This hollow shaft joins the turning arm of a small camera gimbal to its yaw bearings. Heights count upward from its seat on the arm.

- Seat: 27.2 mm across, with a 13 mm centring hole and four M2 threads at 11 mm radius.
- Two 15 × 24 × 5 bearings, at 1.7 to 6.7 and 10.1 to 15.1 mm, with a loose spacer between their inner rings.
- The fixed hub round the bearings also begins at 1.7 mm and is 26 mm across there.
- A ring nut, M14 × 0.5, clamps the inner rings from above and ends at 17.8 mm.
- A slip ring capsule, 12 mm in diameter and 13.5 mm long, sits inside with its top at 17.8 mm. Its leads leave downward.
- Worst load: 100 N sideways, 57.4 mm below the seat.
- The bearings must slide on by hand.
- Yearly need: 1,200.

The capsule and the bearings leave little wall: 12.04 mm inside and 14.99 mm outside. At the lower bearing the moment is 100 N × 61.6 mm = 6.2 N m, which gives about 32 MPa. Under the M14 thread only some 0.7 mm is left, and the nut is pulled up hard there, so I choose 7075 rather than a softer alloy.

It is turned from bar, and the flange is drilled in a jig. The bore narrows to 11 mm below 4.3 mm, which makes a shoulder for the capsule to stand on and still lets the leads out. The 27 mm flange is 1.4 mm thick and stays 0.3 mm under the fixed hub. The screws lie partly beneath that hub, so their heads are countersunk. A small step lifts the first inner ring to 1.7 mm, clear of the flange. A short pilot below centres the shaft in the arm.

The part in build123d (millimetres):

```python
"""Yaw shaft."""

import math
from typing import NamedTuple
from build123d import *

YAW_SEAT = 98.9
M2_CLEAR = 2.2
M2_SINK = 4.6
LEAD_IN, BOND = 0.3, 0.04
UPPER_Z = 114
RIM_OUT = 23.05
RIM_SCREWS = 21
SPIGOT_HOLES = 16.2
SLIP_D = 12
SLIP_L = 13.5


class Wave(NamedTuple):
    """A wave washer, which preloads a joint's bearings."""

    outer: float
    bore: float
    sheet: float
    fitted: float  # heights
    free: float
    newtons: float


class Motor(NamedTuple):
    """A direct-drive joint. Heights count from the seat of the shaft's flange."""

    bore: float  # bearing: bore, outside, width
    outer: float
    width: float
    top: float  # far face of the second bearing
    land: float  # depth of the hub's shoulder between the bearings
    wave: Wave
    hollow: float  # shaft: bore, thread, flange, pilot
    thread: float
    flange: float
    pilot: float
    nut: float  # nut: thickness of its flange, its collar, and the encoder's magnet on that
    collar: float
    encoder: float
    tube: float  # stator: bore, outside, stack, its lower face, and the windings' overhang
    stator: float
    stack: float
    core_z: float
    winding: float
    ring: float  # magnet ring: outside, lower face
    ring_z: float
    back: float  # steel behind the stator's teeth, and behind the magnets
    yoke: float
    hub: float  # hub: flange, its near and far face, radius of its screws and of the lead hole
    under: float
    hub_z: float
    screws: float
    leads: float


YAW = Motor(bore=15, outer=24, width=5, top=15.1, land=1.2, wave=Wave(23.6, 20.6, 0.3, 1, 2, 25),
            hollow=SLIP_D + BOND, thread=14, flange=27, pilot=13, nut=0.7, collar=16, encoder=20,
            tube=26, stator=38, stack=5, core_z=3.2, winding=1.2, ring=42, ring_z=0, back=1.4, yoke=1.05,
            hub=2 * RIM_OUT, under=12.5, hub_z=UPPER_Z - YAW_SEAT, screws=RIM_SCREWS, leads=SPIGOT_HOLES)
FLANGE_T = 1.4
BEARING_Z = 1.7
ENCODER_T = 2
PILOT_L = 1
THREAD_UNDER, RUN_OUT = 0.3, 1  # a shaft's thread begins under the bearing's face, and runs out before the seat
SHAFT_PLAY = 0.01
YAW_SCREWS = 11
YAW_MOUTH = 11


def polar(r, angle):
    return (r * math.cos(math.radians(angle)), r * math.sin(math.radians(angle)))


def four(r, first=45):
    return [polar(r, first + 90 * k) for k in range(4)]


def section(*points, plane=Plane.XZ):
    """A closed outline through the points; a third number rounds that corner."""
    with BuildSketch(plane) as outline:
        Polygon(*[p[:2] for p in points], align=None)
        for p in (p for p in points if len(p) > 2):
            fillet(outline.vertices().sort_by_distance((p[0], p[1], 0))[0], p[2])
    return outline.sketch


def tip_z(m):
    """Where shaft, nut and encoder magnet end."""
    return m.top + m.nut + ENCODER_T


m = YAW
screws = four(YAW_SCREWS)
slip_ring = True

seat, end, bore, pilot = (m.bore - SHAFT_PLAY) / 2, m.thread / 2, m.hollow / 2, m.pilot / 2 - 0.02
step, tip = m.top - THREAD_UNDER - RUN_OUT, tip_z(m)
inside = [(bore + 0.2, tip), (bore, tip - 0.2), (bore, 0.5 - PILOT_L), (bore + 0.5, -PILOT_L)]
if slip_ring:  # its capsule stands on a shoulder of the bore
    inside = [*inside[:2], (bore, tip - SLIP_L), (YAW_MOUTH / 2, tip - SLIP_L), (YAW_MOUTH / 2, -PILOT_L)]
with BuildPart() as piece:
    revolve(section(*inside, (pilot - LEAD_IN, -PILOT_L), (pilot, LEAD_IN - PILOT_L), (pilot, 0), (m.flange / 2, 0), (m.flange / 2, FLANGE_T),
                    (seat + 0.7, FLANGE_T), (seat + 0.7, BEARING_Z), (seat, BEARING_Z), (seat, step - 0.2), (seat - 0.2, step),
                    (end, step), (end, tip - LEAD_IN), (end - LEAD_IN, tip)), Axis.Z)
    with Locations(*[(x, y, FLANGE_T) for x, y in screws]):
        CounterSinkHole(M2_CLEAR / 2, M2_SINK / 2, counter_sink_angle=90)

result = piece.part
```
